Inside a gasketed switchboard cabinet, cover plates hide the wiring gutters. A rail on each side wall holds them. Heights count from the cabinet's middle, widths from the line of the cover screws.

- The side wall's inner face is 33.5 mm outboard of the screw line. It has 5 mm holes at heights ±580 and ±760, 27 mm behind the end covers' back faces.
- Two end covers take M5 screws at ±585 and ±880.
- A side cover takes M5 screws at ±464. It laps over the end covers, so its back face lies 2 mm further forward.
- The covers weigh 14 kg together, shared by two rails. They come off for service and must be earthed through the rail.
- Room: 1,850 mm between floor and roof. The breakers' front plates reach to 66 mm inboard of the screw line.
- 4,000 rails a year; no large press tools.

An angle does this job: one leg on the wall, the other facing the covers. It is 2 mm cold-rolled steel, punched and folded. Inside the gasket, powder coat is protection enough without galvanising.

The wall leg is 40 mm deep and has four 5 mm holes that match the wall's. Rivets there place the rail, and stitch welds then hold and earth it. The front leg runs 18 mm inboard of the screws, and the rail ends 18 mm beyond the outermost ones.

The side cover's two screws need a seat 2 mm higher than the rest. I emboss a 16 mm pad at each, so that the cover isn't bent down as its screws are tightened.

Two millimetres of sheet would give an M5 screw only 2.5 turns, so the six 6.4 mm holes take pressed-in nuts. All holes are symmetrical about the middle, and the same rail turned round fits the opposite wall.

The model, in CadQuery:

```python
"""Trim rail."""

import cadquery as cq

SHEET = 2
CLINCH_HOLE = 6.4
BOX_W = 813
RAIL_Y, RAIL_X, RAIL_LEG, RAIL_L = 61, 353, 40, 1796
RAIL_RIVET_Y, RAIL_RIVETS, RAIL_RIVET_HOLE = 88, (-760, -580, 580, 760), 5  # above and below the middle
RAIL_SEAT = 16  # embossed under the side trims' screws
TRIM_SCREW_X = 371
END_SCREWS, SIDE_SCREW = (585, 880), 464  # above and below the middle

wall = BOX_W / 2 - SHEET - TRIM_SCREW_X
edge = RAIL_X - TRIM_SCREW_X
pads = [(0, SIDE_SCREW), (0, -SIDE_SCREW)]

# Folded sheet
rail = (
    cq.Workplane("XZ")
    .polyline([
        (wall, -RAIL_LEG),
        (wall, 0),
        (edge, 0),
        (edge, -SHEET),
        (wall - SHEET, -SHEET),
        (wall - SHEET, -RAIL_LEG),
    ])
    .close()
    .extrude(RAIL_L / 2, both=True)
)
rail = rail.edges(cq.selectors.NearestToPointSelector((wall - SHEET, 0, -SHEET))).fillet(SHEET)
rail = rail.edges(cq.selectors.NearestToPointSelector((wall, 0, 0))).fillet(2 * SHEET)

# Embossed seats
seats = (
    cq.Workplane("XY")
    .pushPoints(pads)
    .eachpoint(cq.Solid.makeCone(RAIL_SEAT / 2 + SHEET, RAIL_SEAT / 2, SHEET))
)
rail = rail.union(seats).cut(seats.translate((0, 0, -SHEET)))

# Rivet holes
rail = rail.cut(
    cq.Workplane("YZ", origin=(wall, 0, 0))
    .pushPoints([(y, RAIL_Y - RAIL_RIVET_Y) for y in RAIL_RIVETS])
    .circle(RAIL_RIVET_HOLE / 2)
    .extrude(-SHEET)
)

# Clinch holes
rail = rail.cut(
    cq.Workplane("XY")
    .pushPoints(pads + [(0, s * y) for y in END_SCREWS for s in (-1, 1)])
    .circle(CLINCH_HOLE / 2)
    .extrude(SHEET, both=True)
)

result = rail
```
